In a robot's wrist, this part takes the drive from a belt pulley into a reducer, while another shaft runs through its middle. Distances run from its inner end.

- Reducer socket: 30 mm bore, 0 to 24 mm, with the key centred at 17 mm.
- Pulley: 30 mm bore, 25 to 39 mm, with the key centred at 32 mm and in line with the other. It must not pass 39 mm.
- Keys: 4 × 4 × 12 mm, standing 2.2 mm out.
- The inner shaft is 12 mm and turns at its own speed. A ball bearing 12 × 21 × 5 mm carries it, flush with the outer end.
- Torque: 7.5 N m peak, at up to 2,900 rpm. The belt pulls with about 300 N.
- 30 a year.

Both neighbours have a 30 mm bore, so the outside is one plain diameter of 29.98 mm over 39 mm, which slides into either. A 17 mm bore leaves 2.5 mm all round the inner shaft.

The torque is small: 7.5 N m puts 500 N on a key. C45 carries that without hardening, since nothing rubs on the sleeve. It is turned from bar, with the bearing's seat in the outer end, 5 mm deep and 0.012 mm under the bearing's size for a light press.

The pulley's keyway reaches over that seat. It is therefore only 1.8 mm deep and leaves 2.7 mm of wall above the bearing. Both keyways are milled on one line, in one clamping. Chamfers of 0.5 mm at the ends help assembly.

CAD program (FreeCAD, mm):

```python
"""Input sleeve. Its axis is z; the inner end lies at z = 59, and the outer end at z = 98."""

import FreeCAD as App
import Part
from FreeCAD import Vector

X, Y, Z = Vector(1, 0, 0), Vector(0, 1, 0), Vector(0, 0, 1)
PRESS = 0.012  # of bearings in their seats

KEYS = {12: (4, 1.5), 19: (6, 2.5), 20: (4, 2.2), 28: (8, 3), 30: (4, 2.2)}
WRIST_KEY = (4, 12)


def turned(outline):
    """Revolves an (r, z) outline about z."""
    points = [Vector(r, 0, z) for r, z in outline]
    return Part.Face(Part.makePolygon(points + points[:1])).revolve(Vector(0, 0, 0), Z, 360)


def key_outline(at):
    width, length = WRIST_KEY
    r, h = width / 2, (length - width) / 2
    a, b, c, d = [at + Y * y + Z * z for y, z in ((r, -h), (r, h), (-r, h), (-r, -h))]
    return Part.Face(Part.Wire([
        Part.LineSegment(a, b).toShape(),
        Part.Arc(b, at + Z * (length / 2), c).toShape(),
        Part.LineSegment(c, d).toShape(),
        Part.Arc(d, at - Z * (length / 2), a).toShape(),
    ]))


def key_seat(d, z):
    """The floor of a keyway on +x of a wrist shaft."""
    return Vector(d / 2 + KEYS[d][1] - WRIST_KEY[0], 0, z)


def keyway(d, z):
    return key_outline(key_seat(d, z)).extrude(X * WRIST_KEY[0])


WRIST_GEAR_L = 44
COLLAR_L = 13
SOCKET_L = 24
COLLAR_KEY = 7
BEARINGS = {"6001": (12, 28, 8), "6801": (12, 21, 5), "6804": (20, 32, 7), "6806": (30, 42, 7), "6907": (35, 55, 10), "6909": (45, 68, 12)}


def bearing_seat(number):
    _, across, width = BEARINGS[number]
    return across - PRESS, width


SHAFT4 = (30, 22)
PULLEY_L = 14
A5_Y = 26
BELT_YS = 84, 99
SLEEVE_SPAN = A5_Y + WRIST_GEAR_L + COLLAR_L - SOCKET_L, BELT_YS[0] + PULLEY_L
SLEEVE_KEYS = SLEEVE_SPAN[0] + SOCKET_L - COLLAR_KEY, BELT_YS[0] + PULLEY_L / 2


def input_sleeve_outline():
    (a, b), r, (across, width), c = SLEEVE_SPAN, SHAFT4[0] / 2 - 0.01, bearing_seat("6801"), 0.5
    return [(8.5, a), (r - c, a), (r, a + c), (r, b - c), (r - c, b), (across / 2 + c, b), (across / 2, b - c), (across / 2, b - width),
            (8.5, b - width)]


sleeve = turned(input_sleeve_outline())
for z in SLEEVE_KEYS:
    sleeve = sleeve.cut(keyway(SHAFT4[0], z))

result = sleeve
Part.show(result)
```
